- Keeps a folding arm centred between its two bearings on a drone. One goes above the arm and one below.
- The shaft is 12.005 mm across where the part sits.
- On one side lies a 6001 ball bearing. Its inner ring turns with the shaft and measures 12 to 17.1 mm across; the shield outside that stands still, 0.3 mm behind the ring's face.
- On the other side lies the arm: below, its hub, and above, the steel lock plate that is bolted on the hub. Each has a flat face with a 12.7 mm hexagon in its middle.
- Bearing and that face are 8 mm apart. Both parts together should leave the arm 0.2 mm of end float.
- Axial load: up to 141 N of lift. The arm turns 45°, slowly, twice a flight.
- 192 a year.

It must touch the inner ring only, so the outside is 17 mm, just under the ring's 17.1 mm. The bore is 12.2 mm and slides over the journal without a press, since the bearing next to it already fits tightly. This play lets the spacer sit 0.1 mm off centre and overhang the ring by 0.05 mm, but the shield lies 0.3 mm deeper, so they don't touch.

At 7.9 mm long, each spacer gives up 0.1 mm of its 8 mm gap, and the pair leaves the 0.2 mm float. Without it, small length errors would load the bearings against each other.

Outside the hexagon's corners and flats, about 87 mm² of its face bears on the hub or lock plate, so 141 N presses with 1.6 MPa. Aluminium is ample, and 6061-T6 bright bar is turned, bored and parted quickly. Plain square ends let it go on either way round.

CAD program (FreeCAD, mm):

```python
"""Shaft spacer."""

import FreeCAD as App
import Part
from FreeCAD import Vector

BEARING_6001 = (12, 28, 8, 17.1)
SPACER = 8
END_FLOAT = 0.2


def sleeve(bore, d, length):
    return Part.makeCylinder(d / 2, length).cut(Part.makeCylinder(bore / 2, length))


SHAFT_SPACER = (BEARING_6001[0] + 0.2, 17, SPACER - END_FLOAT / 2)  # bore, outside, length

result = sleeve(*SHAFT_SPACER)
Part.show(result)
```
